Four of these hang a drone's tank cradle between its legs. Each joins an upright leg of 22 mm diameter to a level cross tube of 16 mm whose axis meets the leg's axis and whose end lies 13.5 mm from it. Both tubes have a level 4.2 mm hole at right angles to the plane of the two axes: in the leg where the axes meet, and in the cross tube 25 mm from there. Along the cross tube the tank's tray begins 39.7 mm from the leg's axis, 8 mm above the cross tube's axis; nearer the leg, its edge runs 15.7 mm to the side of that axis. The full tank with its pump weighs about 130 N, so each joint carries 33 N, and some 100 N in a 3 g landing. The skids stand 194 mm outside the upright legs, so such a landing also spreads the legs: with 193 N under each, and the joint 140 mm below the leg's top bolt, the cross tube pulls at the joint with some 270 N. Spray and fertiliser drip on it. 800 a year.

The load is small: even 270 N presses an M4 bolt into two 2.65 mm walls with only 13 MPa. But the shape has two crossing bores. Milling it 800 times a year would waste time and metal, and welding would soften the tubes. I mould it in glass-filled nylon, which doesn't corrode against aluminium.

The part on the leg is 30 mm long and 28 mm across, with a 22.2 mm bore, so the wall is 2.9 mm. The branch is 21.5 mm across with a 2.65 mm wall, close enough to the other for even cooling. It ends 36 mm from the leg's axis, short of the tray.

The cross tube enters 22.5 mm and rests on a narrow ledge. Inside that ledge the junction is cored out, which avoids a thick lump. M4 bolts pass through both tubes, in holes drilled after moulding, so the load doesn't depend on the fit.

CAD program (build123d, mm):

```python
"""Cradle tee."""

from build123d import *

LEG_D = 22
TEE_D = 28
TEE_BRANCH = 36
TEE_SEAT = 13.5
TEE_BOLT = 25
TEE_PLAY = 0.2
TEE_LEDGE = 1.2
CROSS_D = 16
CRADLE_RUN = 30
UP = (Align.CENTER, Align.CENTER, Align.MIN)
DOWN = (Align.CENTER, Align.CENTER, Align.MAX)


def facing(at, way):
    """A place whose z points that way."""
    return Plane(at, z_dir=way).location


BOLT_HOLE = 4.2


def tee_blank(run, branch_bore):
    """The run lies along y, the branch along x."""
    with BuildPart() as tee:
        Cylinder(TEE_D / 2, run, rotation=(90, 0, 0))
        with Locations(facing((0, 0, 0), (1, 0, 0))):
            Cylinder((branch_bore + TEE_D - LEG_D) / 2 - 0.25, TEE_BRANCH, align=UP)
        Cylinder((LEG_D + TEE_PLAY) / 2, run, rotation=(90, 0, 0), mode=Mode.SUBTRACT)
        with Locations(facing((TEE_SEAT, 0, 0), (1, 0, 0))):
            Cylinder((branch_bore + TEE_PLAY) / 2, TEE_BRANCH, align=UP, mode=Mode.SUBTRACT)
            Cylinder(branch_bore / 2 - TEE_LEDGE, TEE_SEAT, align=DOWN, mode=Mode.SUBTRACT)  # cores out the junction
    return tee.part


with BuildPart() as tee:
    add(tee_blank(CRADLE_RUN, CROSS_D))
    with Locations((0, 0), (TEE_BOLT, 0)):
        Hole(BOLT_HOLE / 2)

result = tee.part
```
